A DC breaker puts out its arc between steel plates, which two facing walls hold apart. Design the wall; 100,000 are needed a year. Millimetres: X from the stack's middle toward the vent, Z from the panel.

- Thirteen plates, 1.2 thick and 20.8 long, lie every 2.5 from Z 28.3 to 58.3.
- Each has one tab 4.5 wide on this side, at X 4.5 for the lowest, X −4.5 for the next, and so on. On the facing wall the order is reversed.
- The tabs' ends are spread outside the wall and take 0.8 there. From the plates' edges to the side of the room there is 2.6.
- The room reaches from a ledge at Z 24 to a roof at Z 81.5, and from X −10.8 to 12.2.
- The stack has no other hold in height.
- It must not conduct between plates, and must survive hot gas and a 25 kA arc.

Vulcanised fibre insulates the plates from each other, and in an arc it gives off gas that helps to cool it. As sheet it can be punched, so outline and all thirteen slots come from one stroke of a compound die.

The sheet is 1.5 mm thick. With 0.8 mm for the spread tabs, 0.3 mm remains to the side of the room.

Slots of 4.8 × 1.35 mm leave the tabs 0.15 mm in thickness and 0.3 mm in width. Because they alternate between two columns, slots in one column are 5 mm apart and 3.65 mm of fibre stays between them. In a single column only 1.15 mm would stay, which could break in punching or staking.

The wall is 57.3 mm high, far taller than the stack. It stands on the ledge and ends 0.2 mm under the roof, so the case itself holds the chute down without screws.

Turned over, the same piece serves as the facing wall.

The model, in OpenSCAD:

```openscad
// Chute wall, drawn flat: X runs toward the vent, Y is the height Z from the panel, and the thickness is centred on Z = 0.

$fn = 96;

WALL = 2.5;
LEDGE = 24;
SHOULDER = 84;
ROOF = SHOULDER - WALL;
SPLITTERS = 12;
SPLITTER_PITCH = 2.5;
SPLITTER_AT = [42.4, 28.3];  // the lowest plate; only its height, 28.3, is used here
SPLITTER_T = 1.2;
SPLITTER_TAB = 4.5;
TAB_OFFSET = 4.5;
CHUTE_T = 1.5;
CHUTE_L = 21.2;

// The places of all thirteen plates, from the lowest up.
function splitter_places() =
    [for (k = [0 : SPLITTERS]) SPLITTER_AT + [0, k * SPLITTER_PITCH]];

module wall() {
    places = splitter_places();
    linear_extrude(CHUTE_T, center = true)
        difference() {
            translate([0, (LEDGE + ROOF - 0.2) / 2])
                offset(r = 1.5) offset(delta = -1.5)
                    square([CHUTE_L, ROOF - 0.2 - LEDGE], center = true);
            for (k = [0 : len(places) - 1])
                translate([TAB_OFFSET * (k % 2 == 0 ? 1 : -1), places[k][1]])
                    square([SPLITTER_TAB + 0.3, SPLITTER_T + 0.15], center = true);
        }
}

wall();
```
